A servo's output shaft needs a lower journal in an aluminium deck. Heights are from the deck's upper face.

The deck has a 3.0 hole, with a recess 4.4 across and 0.4 deep at the top; a potentiometer begins 3.7 below. The shaft is hardened and ground, 1.5 across, turns at about 110 rpm and pushes sideways with up to 85 N near the top of the journal when the steering is knocked.

A gear runs free on the same shaft at up to 1,400 rpm. Its underside is at 1.3, with a recess 2.4 across whose floor is at 1.6. The journal has to carry this gear, and with it any downward push on the output. It must also keep the gear centred before the shaft is in. Beside the journal another gear turns, between 0.2 and 1.0, and its teeth pass 1.26 from the shaft's axis. Grease is put in once, for life. Plan for 100,000 a year.

Side load, thrust and centring all fall on one small round part, so it is turned from phosphor bronze, which runs well against hardened steel with little grease.

- The seat is 3.02, 0.02 tight in the deck, and 2.8 long. It ends 0.5 above the potentiometer.
- A flange, 4.2 across and 0.4 thick, lies in the recess and passes the thrust to the deck, so that the press fit does not have to hold it.
- A neck, 2.3 across, rises to 1.6. The gear's recess floor stands on its end, and 0.05 a side keeps the gear centred. The other gear's teeth clear the neck by 0.1.
- The neck also lengthens the journal to 4.8: 85 N / (1.5 x 4.8) = 12 MPa on average. At its root, 85 N x 1.6 mm / 0.96 mm³ gives about 140 MPa, which the bronze bears.
- The bore is reamed to 1.53, as pressing the bush in closes it toward the running fit.

The model, in CadQuery:

```python
"""Deck bush. It stands on its lower end, z = 0, which lies 3.2 below the deck's upper face."""

import cadquery as cq

z_high_seam = 18.5
lead_in = 0.3
pin_pad_h = 0.2
shaft_d = 1.5
wheel_gap = 0.3
gear_a_z, gear_a_wheel_w = z_high_seam + pin_pad_h, 0.8
gear_b_z = gear_a_z + gear_a_wheel_w + wheel_gap
bush_seat_d, bush_press, bush_body_l, bush_bore_d = 3, 0.02, 2.8, shaft_d + 0.03  # the bore closes to the running fit as the bush is pressed in
bush_flange_d = 4.2
bush_flange_t = 0.4
neck_d, neck_dip = 2.3, 0.3  # its neck dips into the second gear, and holds that in line until the shaft is in
z_bush = z_high_seam - bush_flange_t - bush_body_l
bush_l = gear_b_z + neck_dip - z_bush

bush = (
    cq.Workplane("XY")
    .circle((bush_seat_d + bush_press) / 2)
    .extrude(bush_body_l)
    .faces("<Z")
    .edges()
    .chamfer(lead_in)
    .faces(">Z")
    .workplane()
    .circle(bush_flange_d / 2)
    .extrude(bush_flange_t)
    .faces(">Z")
    .workplane()
    .circle(neck_d / 2)
    .extrude(bush_l - bush_body_l - bush_flange_t)
    .faces(">Z")
    .workplane()
    .hole(bush_bore_d)
)

result = bush
```
